A servo's 5 mm shaft has to drive the oval cam of a small gearhead through this part, at 2,000 rpm and up to 0.3 N m. Distances are from the motor face, forward into the gear. A coupling insert, 16 mm across with an 11.2 mm bore, has its front face at 6.1 and two lugs, 3.985 wide, that reach 1.4 mm further forward. Behind it come a thin plate, the cam (11.2 mm bore) at 4.5 to 0.5, and an 11 × 17 × 0.5 shim ring. All must stay on the hub with 0.2 mm of end play, held by a DIN 471 ring for an 11 mm shaft. Screw heads of the output turn at 12.2. Behind the motor face there are 10 mm of depth, reached by a hex key from the side. The yearly number is 1,500.

The stack slides on from the rear, so the hub is a flanged sleeve: an 11 mm shank with a 16 mm flange in front, 1.6 thick. C45 is strong enough for 0.3 N m. Shank, groove and 5 mm bore are turned in one chucking, which keeps them concentric.

A 4 mm slot, 1.8 deep, crosses the front. It cuts right through the flange, so the insert's lugs bear over their full height. The circlip groove is 10.5 mm across and 1.1 wide, placed to leave the 0.2 mm of play.

The hub is 16 mm long and ends 8.3 mm behind the motor face. Two M3 set screws at right angles, 3.9 mm from that end, can be reached there. The 3 mm wall takes a 3 mm screw without anything standing out.

CAD program (build123d, mm):

```python
"""Input hub. z = 0 is its front, 7.7 forward of the motor face, and +z runs toward the motor.

A name that ends in _AT is a depth behind the gearhead's output face, which lies 30 forward of the motor face.
"""

from math import cos, radians, sin
from build123d import *

EDGE = 0.3  # lead-in chamfers
BREAK = 0.2  # broken edges
CAM_AT = 25.5
FLEX_W = 4
HUB_D, HUB_L, HUB_BORE = 11, 16, 5  # H7, for the motor's shaft
HUB_FLANGE_T, HUB_SLOT_DEPTH, COUPLING_D = 1.6, 1.8, 16
SLOT_W, END_PLAY = 4, 0.2
INSERT_T = 1.3
RETAINER_T = 0.3
WASHER_T = 0.5
CLIP_GROOVE_D, CLIP_GROOVE_W, CLIP_T = 10.5, 1.1, 1  # DIN 471, 11 x 1
SET_M = 3
SET_FROM_END = 3.9
SET_ANGLES = (0, 90)
HUB_AT = CAM_AT - RETAINER_T - INSERT_T - HUB_FLANGE_T
CLIP_AT = CAM_AT + FLEX_W + WASHER_T + END_PLAY
CLIP_GROOVE_AT = CLIP_AT + CLIP_T - CLIP_GROOVE_W
SET_AT = HUB_AT + HUB_L - SET_FROM_END
ON_BASE = (Align.CENTER, Align.CENTER, Align.MIN)


def polar(radius, angle):
    return radius * cos(radians(angle)), radius * sin(radians(angle))


def near(vertices, *points):
    """The corners of a section that lie at these points."""
    return [vertices.sort_by_distance((*p, 0))[0] for p in points]


groove = CLIP_GROOVE_AT - HUB_AT
with BuildPart() as hub:
    with BuildSketch(Plane.XZ) as section:
        Polygon((HUB_BORE / 2, 0), (COUPLING_D / 2, 0), (COUPLING_D / 2, HUB_FLANGE_T), (HUB_D / 2, HUB_FLANGE_T),
                (HUB_D / 2, HUB_L), (HUB_BORE / 2, HUB_L), align=None)
        chamfer(near(section.vertices(), (HUB_D / 2, HUB_L), (HUB_BORE / 2, HUB_L), (HUB_BORE / 2, 0)), EDGE)
        chamfer(near(section.vertices(), (COUPLING_D / 2, 0), (COUPLING_D / 2, HUB_FLANGE_T)), BREAK)
        with Locations((CLIP_GROOVE_D / 2, groove)):
            Rectangle(1, CLIP_GROOVE_W, align=Align.MIN, mode=Mode.SUBTRACT)
    revolve(axis=Axis.Z)
    Box(SLOT_W, 2 * COUPLING_D, HUB_SLOT_DEPTH, align=ON_BASE, mode=Mode.SUBTRACT)  # for the insert's lugs
    with BuildSketch(*[Plane((0, 0, SET_AT - HUB_AT), z_dir=(*polar(1, a), 0)) for a in SET_ANGLES]):
        Circle(SET_M / 2)
    extrude(amount=HUB_D, mode=Mode.SUBTRACT)

result = hub.part
```
